Two outrigger plates of an underwater clamp stand 130 mm apart. Each is 20 mm thick and has a 30 mm hole. Your part is the post between them, which carries a cylinder's two anchor lugs.

Measure from the post's middle. The lugs are 20 mm thick with 45 mm bores, and their inner faces lie 15 mm above and below the middle. They must sit tight and can't shift along the post. An M16 bolt runs through the post's axis, with 40 mm washers outside the plates, and holds the plates together; it mustn't carry the thrust.

At 207 bar the lugs push sideways on one post with up to 41 kN in all. The post passes this into both plates. Sea water reaches everything. 48 a year are needed.

To keep thrust off the bolt, the post itself must enter the plates. It has a spigot at each end, 29.92 mm across, with 0.08 mm of play in the 30 mm hole. The spigots end 1 mm below the plates' outer faces, so the washers press on the plates and clamp them against the post's shoulders.

A 55 mm collar, 30 mm long, sets the lugs' distance. Next to it the diameter is 45.05 mm over 20 mm, a press fit in the lugs. Further out it drops to 44.5 mm, so a lug slides on freely and is pressed only over its last stretch.

Each spigot takes 20.5 kN. Beside the collar this bends the post by 20.5 kN x 49.5 mm on a section modulus of 8,770 mm³, or about 116 MPa, which 6061-T6 carries. The part is round throughout, so it is turned from bar in one piece and bored 17.5 mm for the bolt.

CAD program (OpenSCAD, mm):

```openscad
// Anchor spacer. About its middle. The lugs are pressed on up to the collar, and the spigots pass the cylinder's thrust into the outrigger plates; the bolt only holds these together.

$fn = 96;

CLEAR_16 = 17.5;
HEAVY_T = 20;
OUTRIGGER_GAP = 130;
ANCHOR_GAP = 30;
ANCHOR_COLLAR = 55;
ANCHOR_SEAT = 45;
ANCHOR_SPIGOT = 30;
ANCHOR_PLAY = 0.08;
PIN_PRESS = 0.05;

bore = CLEAR_16 / 2;
collar = ANCHOR_COLLAR / 2;
tight = (ANCHOR_SEAT + PIN_PRESS) / 2;
free = ANCHOR_SEAT / 2 - 0.25;
spigot = (ANCHOR_SPIGOT - ANCHOR_PLAY) / 2;

lug = ANCHOR_GAP / 2;
shoulder = OUTRIGGER_GAP / 2;
end = OUTRIGGER_GAP / 2 + HEAVY_T - 1;

half = [
    [collar, lug],
    [tight, lug],
    [tight, lug + HEAVY_T],
    [free, lug + HEAVY_T + 1],
    [free, shoulder - 1],
    [free - 1, shoulder],
    [spigot, shoulder],
    [spigot, end - 1],
    [spigot - 1, end],
    [bore, end]
];

rotate_extrude()
    polygon(concat(half, [for (k = [len(half) - 1 : -1 : 0]) [half[k][0], -half[k][1]]]));
```
